- Holds one blade of a helicopter rotor and lets it turn about its length to change pitch.
- Datum: the rotor axis; distances outwards along the blade.
- A fixed 10 mm spindle carries two ball bearings, 10 x 26 x 8, at 27 to 35 and 62 to 70, and a thrust bearing, 10 x 24 x 9, at 51 to 60. The last two and their screw go in from the blade's end.
- Blade root: 26.7 mm thick with a 0.2 mm shim, on an 8 mm bolt at 105, with 35 mm of plain shank under its head. Its inner corners reach 22.7 mm from the bolt and must swing past.
- A pitch arm sits on a face 15 mm from the blade's axis, with M3 screws at 39.5 and 47.5 through 6 mm of arm, in 3.4 mm holes. Its link acts at 0, 38 mm from the blade's axis and parallel to the blade bolt.
- Load: 5.5 kN outwards at 1,350 rpm; up to 260 N on the pitch arm.
- Outdoors; 300 a year.

The pull goes from the bolt through two cheeks into a web that bears on the thrust bearing. I put all bores on one axis by turning 7075 bar, then mill flats and fork.

The web runs from 36 to 51 mm. Shear alone would allow far less, but its 15 mm also gives the two pitch-arm screws solid metal. The inner bearing is pressed into 25.99; the outer one slides in 26.03, reached through a 26.5 throat.

The barrel is 33 mm across, with flats 30 mm apart. The fork swells to 38 mm, cut to 36 across the cheeks. The slot is 26.9 mm wide, so each cheek is 4.55 mm thick. The bolt's shank ends 1 mm short of the nut's face, so it presses on that cheek with 5,500/(2 x 8 x 3.55) = 97 MPa, and the net section beside the hole sees 47 MPa.

The slot's floor lies 26 mm from the bolt, so the root can swing. Its corners have 4.5 mm radii against cracks. The bolt hole is reamed through both cheeks at once.

The pitch arm is held by two shoulder screws 4 x 10. The link acts 39.5 mm inboard of one screw and 47.5 mm inboard of the other, and the screws stand 8 mm apart, so 260 N puts 260 x 47.5/8 = 1,540 N across the inner screw and 260 x 39.5/8 = 1,280 N across the outer, where friction holds less than 600 N at each. Plain M3 screws would slip, and the play in 3.4 mm holes would let the blade's pitch shift by about 3 degrees either way. So both screw holes in the grip have a mouth reamed to 4 H7, 4.5 mm deep, where 4 mm of shoulder presses with 1,540/(4 x 4) = 96 MPa. The screws have 5 mm of M3 thread, which ends level with the 12 mm bore, 1 mm clear of the spindle. Their shoulders go in with medium-strength retaining compound, because up to 0.05 mm of play in each hole would still let the pitch shift by 0.8 degrees either way. I ask the arm's designer to ream its two holes to 4 H7 as well, in place of 3.4 mm.

CAD program (CadQuery, mm):

```python
"""Main grip. Along z; the blade bolt lies along x."""

import cadquery as cq

AFT = (-1, 0, 0)
LEFT = (0, 1, 0)
PITCH = {3: 0.5, 4: 0.7, 5: 0.8, 6: 1.0}  # ISO 261, coarse

B6000 = (10, 26, 8)
SEAT, BOND = 0.01, 0.03  # a pressed seat's interference, where the load goes against a shoulder; the play of the outer bearing's seat, which slides and takes no glue
B51100 = (10, 24, 9)
GRIP_FROM, GRIP_WEB, GRIP_SEAT, GRIP_SWELL, GRIP_FORK, BLADE_BOLT, GRIP_TO = 27, 51, 62, 72, 79, 105, 118
GRIP_D, FORK_D, GRIP_FLATS, FORK_FLATS, FORK_ROUND = 33, 38, 30, 36, 4.5
GRIP_BORES = [B6000[1] - SEAT, 22, 12, B51100[1] + 0.5, B6000[1] + BOND, B6000[1] + 0.5]
GRIP_STEPS = [GRIP_FROM, GRIP_FROM + B6000[2], GRIP_FROM + B6000[2] + 1, GRIP_WEB, GRIP_SEAT - 1, GRIP_SEAT + B6000[2] + 1, GRIP_TO]
GRIP_OUTER = [(GRIP_D, GRIP_FROM, GRIP_SWELL), (FORK_D, GRIP_SWELL, GRIP_TO)]
GRIP_INNER = list(zip(GRIP_BORES, GRIP_STEPS, GRIP_STEPS[1:]))
GRIP_EDGE = 0.5
ARM_SCREWS = (39.5, 47.5)
ARM_SCREW, ARM_THREAD = 3, 4.9
ARM_FIT_D, ARM_FIT_DEPTH = 4, 4.5  # the pitch arm is held by shoulder screws 4 x 10, in mouths reamed to H7
BLADE_CORE = 8
SKIN = 0.25
DOUBLER_T = 3
GLUE_LINE = 0.1
BLADE_PIN, ROOT_SHIM = 8, (8.2, 22, 0.2)  # the shim is chosen at assembly, so that the root fills its fork
ROOT_HALF = BLADE_CORE / 2 + SKIN + GLUE_LINE + DOUBLER_T
ROOT_BUSH_HEAD = 6
GRIP_SLOT = 2 * (ROOT_HALF + ROOT_BUSH_HEAD) + ROOT_SHIM[2]


def contour(steps, edge):
    """(radius, z) along a turned outside; along a bore, with a negative edge."""
    points = [(d / 2, z) for d, z0, z1 in steps for z in (z0, z1)]
    (r0, z0), (r1, z1) = points[0], points[-1]
    return [(r0 - edge, z0), (r0, z0 + abs(edge)), *points[1:-1], (r1, z1 - abs(edge)), (r1 - edge, z1)]


def drilling(at, along, d, depth):
    return cq.Workplane(cq.Plane(origin=at, normal=along)).workplane(offset=-0.5).circle(d / 2).extrude(depth + 0.5)


slot = (
    cq.Workplane("XZ", origin=(0, 0, GRIP_TO))
    .rect(GRIP_SLOT, 2 * (GRIP_TO - GRIP_FORK))
    .extrude(GRIP_D, both=True)
    .edges("|Y")
    .fillet(FORK_ROUND)
)

grip = (
    cq.Workplane("XZ")
    .polyline([*contour(GRIP_OUTER, GRIP_EDGE), *contour(GRIP_INNER, -GRIP_EDGE)[::-1]])
    .close()
    .revolve(360, (0, 0, 0), (0, 1, 0))
    .intersect(cq.Workplane("XY").box(FORK_FLATS, GRIP_FLATS, 2 * GRIP_TO + 2))
    .cut(slot)
)

for z in ARM_SCREWS:
    mouth = (0, -GRIP_FLATS / 2, z)
    thread = (0, ARM_FIT_DEPTH - GRIP_FLATS / 2, z)
    grip = (
        grip.cut(drilling(mouth, LEFT, ARM_FIT_D, ARM_FIT_DEPTH))
        .cut(drilling(thread, LEFT, ARM_SCREW - PITCH[ARM_SCREW], ARM_THREAD + 3 * PITCH[ARM_SCREW]))
        .cut(drilling(thread, LEFT, ARM_SCREW, ARM_THREAD))
    )

result = grip.cut(drilling((FORK_FLATS / 2, 0, BLADE_BOLT), AFT, BLADE_PIN, FORK_FLATS + 1))
```
